In our microplate dispenser the plate carrier overruns its travel, and fixed blocks then push a bar along it to shift the plate sideways. Design that bar.

Measure from the left end of the 133 mm carrier, and from the floor and centre line of its 8 mm wide channel. A slide above has two cam grooves, 3.1 mm wide, at 15 and 101 mm, 1 mm behind the centre line and 7 to 9.3 mm up. Bar travel of 4 mm either way shifts the slide 2.25 mm. Then comes 1 mm of dwell before the carrier's ends meet the blocks. Between the grooves the slide hangs down to 4.3 mm. Upright 4 mm guide screws stand at 39 and 84 mm. A sprung 1.5 mm ball at 61.5 mm, 2 mm up in the rear wall, holds three settings. Show the setting beyond the slide's end at 114 mm. Push: 12.5 N. Spills reach it. 500 a year.

At each end the bar must stand out by 4 mm of travel and 1 mm of dwell, so it is 133 + 2 x 5 = 143 mm long. It is milled from 303 stainless steel, which bears spills, and blackened.

- The section is 7.9 x 4.1 mm. That leaves 0.1 mm of play in the channel and 0.2 mm under the slide.
- Two 3 mm cam pins, in one piece with the bar, end 0.1 mm below the grooves' roof. If one pin took the whole push, the 29.4° groove would load it with 12.5 / sin 29.4° = 25.5 N. At 4 mm above the bar that is 102 N mm, or 38 MPa.
- A third pin at 121 mm shows the setting. At its leftmost it clears the slide by 0.5 mm.
- Guide slots 14.4 x 4.3 mm allow 5.2 mm either way, so the guide screws never stop the bar.
- Three 1 mm holes, 4 mm apart, take the ball.

The part in CadQuery (millimetres):

```python
"""Shift bar, in its middle setting. x = 0 lies 1 mm to the right of the carrier's left end, y = 0 on the channel's centre line and z = 0 on its floor."""

import cadquery as cq

PLAY = 0.05
CARRIER_TOP = 7
BAR_X, BAR_Y, BAR_W, BAR_Z, BAR_H = (-6, 137), 51, 8, 0, 4.1  # the bar stands out 5 mm beyond either end of the carrier
BAR_STROKE = 4
BAR_DWELL = 1
CAM_PINS, CAM_Y, GUIDE_PINS, BAR_DETENT, BAR_DETENT_Z = (14, 100), 52, (38, 83), 60.5, 2
CAM_DEEP = 2.3
POINTER_X = 120  # this pin of the bar stands beside the row slide and shows its setting
BAR_DETENT_D = 1

half = BAR_W / 2 - PLAY

slots = (
    cq.Workplane("XY")
    .pushPoints([(x, 0) for x in GUIDE_PINS])
    .slot2D(2 * (BAR_STROKE + BAR_DWELL) + 4.4, 4.3)
    .extrude(BAR_H)
)
pins = (
    cq.Workplane("XY")
    .pushPoints([(x, CAM_Y - BAR_Y) for x in (*CAM_PINS, POINTER_X)])
    .circle(1.5)
    .extrude(CARRIER_TOP + CAM_DEEP - 0.1 - BAR_Z)
)
detents = (
    cq.Workplane("XZ", origin=(0, half, 0))
    .pushPoints([(BAR_DETENT + k * BAR_STROKE, BAR_DETENT_Z - BAR_Z) for k in (-1, 0, 1)])
    .circle(BAR_DETENT_D / 2)
    .extrude(1)
)

bar = (
    cq.Workplane("XY", origin=(BAR_X[0], 0, 0))
    .box(BAR_X[1] - BAR_X[0], 2 * half, BAR_H, centered=(False, True, False))
    .cut(slots)
    .union(pins)
    .cut(detents)
)

result = bar
```
